This part forms the inside of an RJ45 jack: it is the floor the plug slides on, stops the plug 8.4 mm in, and holds eight sprung contacts at 1.02 pitch. Measure from the jack's front face and floor. It sits in a metal nose with a pocket 8.8 wide and 11.4 long, its bottom 2.4 below the floor at the front, drafted 0.55 degrees, and the opening above is 11.9 wide. On both sides of the pocket the metal lies 0.95 below the floor at the front and rises to 0.84 below it at the pocket's end.

Behind, it stands on a circuit board 11.4 wide, its top 1.15 up and its front edge 12.4 back, with edge notches of 0.65 radius at 15.1 and 29.1. The contacts' legs, 0.75 x 0.5, are soldered in rows at 13.4 and 14.6; their tips are 0.45 wide and move 0.8 down. A transformer block 13 long and 8.6 over its leads is centred at 24.9. A metal lintel at 15.75 leaves 4.5 clear above the floor behind it. A steel shield spring, 0.1 thick, lies flat on the lintel's front. Each side of the metal has a window from 20.15 to 26.75 back and 0.85 to 4.0 up, which the insert must close above the board. Cable contacts must withstand 1,500 V to the metal. 100,000 a year, flame retardant.

Eight live contacts in a metal nose need an insulating, flame-retardant moulding: PA6 V0, injection moulded. Everything draws up or down, so the mould simply opens and shuts.

The tray fills the pocket with 0.1 play, and side wings 0.75 thick carry the plug. Each contact tip has its own slot, 0.56 wide, which leaves 0.46 of plastic between neighbours. The slots' walls rise into a comb at 8.4 that stops the plug.

A shelf 1.0 thick grips the legs in 0.75 x 0.5 holes and stands 0.15 above the board to keep off the solder. Behind it a 0.7 wall parts the contacts from the lintel and stops the insert against it, with the 0.1 shield spring in between. A frame that reaches 4.1 up passes under the lintel and surrounds the transformers. Four half-round pegs drop into the board's notches.

PA6 softens as it takes up moisture, which lowers contact force; that wants testing.

CAD program (FreeCAD, mm):

```python
"""Jack insert. The jack's floor with a slot for each contact, the plug stop, and a frame round the magnetics that closes the side windows.

x runs to the rear from 16.6 behind the jack's front face, y across from the middle, and z up from 2.1 below the jack's floor."""

from math import radians, tan
import FreeCAD as App
import Part
from FreeCAD import Vector

LINTEL_X = (-0.85, 2)
WALL = 0.8
DRAFT = 0.55
PLAY = 0.05
GAP = 0.1
SLOPE = tan(radians(DRAFT))
FRONT = -16.6
JACK_Z = (2.1, 9)
PLUG_STOP = FRONT + 8.4
POCKET_W, POCKET_LOW, POCKET_END = 8.8, -0.3, -5.2  # the insert's seat
SHIELD_T = 0.1
BOARD_W = 11.4
BOARD_Z = 2.25
BOARD_T = 1
BOARD_TOP = BOARD_Z + BOARD_T
PEGS, PEG_R = [(x, side * BOARD_W / 2) for x in (-1.5, 12.5) for side in (1, -1)], 0.6
PLATE_TOP, WING_LOW, INSERT_TOP, FRAME_END = 0.55, 1.35, 6.2, 16.3
COMB_L, COMB_TOP, SLOT_W, SLOT_X, SLOT_LOW = 1.2, 4.3, 0.56, (-12.6, -10.6), 0.15
SHELF_X, SHELF_Z, BACK_T, BACK_W, BACK_TOP = (-3.85, LINTEL_X[0] - SHIELD_T), (3.4, 4.4), 0.7, 10.9, 8.3
SOLDER_X = (-3.2, -2)
CONTACT_T = 0.5
ARCH_W = 0.75
EAR_W = 1.05
CONTACT_Y = [(n - 3.5) * 1.02 for n in range(8)]  # RJ45 pitch
PINS = [(SOLDER_X[n % 2], y) for n, y in enumerate(CONTACT_Y)]


def block(x, width, z, y=0):
    """A box between two x and two z, centred on y."""
    return Part.makeBox(x[1] - x[0], width, z[1] - z[0], Vector(x[0], y - width / 2, z[0]))


def drafted(x, width, z):
    """A block whose four sides lean in by the draft towards its top."""
    inset, half = (z[1] - z[0]) * SLOPE, width / 2
    wedge = Part.makeWedge(
        x[0], z[0], -half, -half + inset, x[0] + inset,
        x[1], z[1], half, half - inset, x[1] - inset,
    )
    return wedge.rotated(Vector(0, 0, 0), Vector(1, 0, 0), 90)  # a wedge narrows along y


def prism(points, direction):
    """A closed outline, extruded."""
    return Part.Face(Part.makePolygon(points + points[:1])).extrude(direction)


def trough(x, widths, z):
    """A prism along x that has one width at its foot and another at its top."""
    foot, top = widths[0] / 2, widths[1] / 2
    outline = [(-foot, z[0]), (foot, z[0]), (top, z[1]), (-top, z[1])]
    return prism([Vector(x[0], v, w) for v, w in outline], Vector(x[1] - x[0], 0, 0))


def core(width, z, end):
    """The room that a drafted core leaves between the nose's face and x = end."""
    narrowing = (end - FRONT) * SLOPE
    sections = []
    for x, inset in ((FRONT, 0), (end, narrowing)):
        half, low, high = width / 2 - inset, z[0] + inset, z[1] - inset
        corners = [(-half, low), (half, low), (half, high), (-half, high), (-half, low)]
        sections.append(Part.makePolygon([Vector(x, v, w) for v, w in corners]))
    return Part.makeLoft(sections, True, True)


row, comb_end = CONTACT_Y[-1] - CONTACT_Y[0], PLUG_STOP + COMB_L
widths = (row + EAR_W + GAP, row + EAR_W + GAP + 2 * (INSERT_TOP - PLATE_TOP) * SLOPE)

body = drafted((PLUG_STOP, FRAME_END), BOARD_W, (WING_LOW, INSERT_TOP))
body = body.cut(block((POCKET_END, FRAME_END), BOARD_W, (WING_LOW, BOARD_TOP)))
peg_h = BOARD_T - 0.1
pegs = [Part.makeCylinder(PEG_R, peg_h, Vector(x, y, BOARD_TOP - peg_h)) for x, y in PEGS]
body = body.fuse(pegs)
for side in (1, -1):  # the pegs are half round
    body = body.cut(
        block((POCKET_END, FRAME_END), 2, (WING_LOW, BOARD_TOP), side * (BOARD_W / 2 + 1 - PLAY))
    )
window = block((SHELF_X[1], FRAME_END - WALL), BOARD_W - 2 * WALL, (BOARD_TOP, INSERT_TOP))
upright = [e for e in window.Edges if abs(e.Vertexes[0].Z - e.Vertexes[1].Z) > 1]
body = body.cut(window.makeFillet(0.4, upright))

# Tray in its drafted seat, with wings that the plug slides on
body = body.fuse(core(POCKET_W - GAP, (POCKET_LOW, JACK_Z[0]), POCKET_END))
body = body.fuse(block((FRONT, PLUG_STOP + GAP), BOARD_W - GAP, (WING_LOW, JACK_Z[0])))
for x, low in (((PLUG_STOP, comb_end), COMB_TOP), ((comb_end, SHELF_X[1] + GAP), JACK_Z[0])):
    body = body.cut(trough(x, widths, (low, INSERT_TOP)))
for x in ((FRONT + WALL, SLOT_X[0] - WALL), (comb_end, POCKET_END - WALL)):
    body = body.cut(block(x, row, (PLATE_TOP, JACK_Z[0])))
slot = [
    (SLOT_X[0], SLOT_LOW),
    (SLOT_X[1], SLOT_LOW),
    (SLOT_X[1] + JACK_Z[0] - SLOT_LOW, JACK_Z[0]),
    (comb_end, JACK_Z[0]),
    (comb_end, COMB_TOP),
    (SLOT_X[0], COMB_TOP),
]
for y in CONTACT_Y:
    body = body.cut(prism([Vector(x, y - SLOT_W / 2, z) for x, z in slot], Vector(0, SLOT_W, 0)))

# Shelf that grips the contacts, clear of the solder; the back wall parts them from the lintel
body = body.fuse(block(SHELF_X, widths[1] + GAP, SHELF_Z))
back = drafted((SHELF_X[1] - BACK_T, SHELF_X[1]), BACK_W, (SHELF_Z[0], BACK_TOP))
body = body.fuse(back)
arches = [block((x - CONTACT_T / 2, x + CONTACT_T / 2), ARCH_W, SHELF_Z, y) for x, y in PINS]
body = body.cut(arches)

result = body.removeSplitter()
Part.show(result)
```
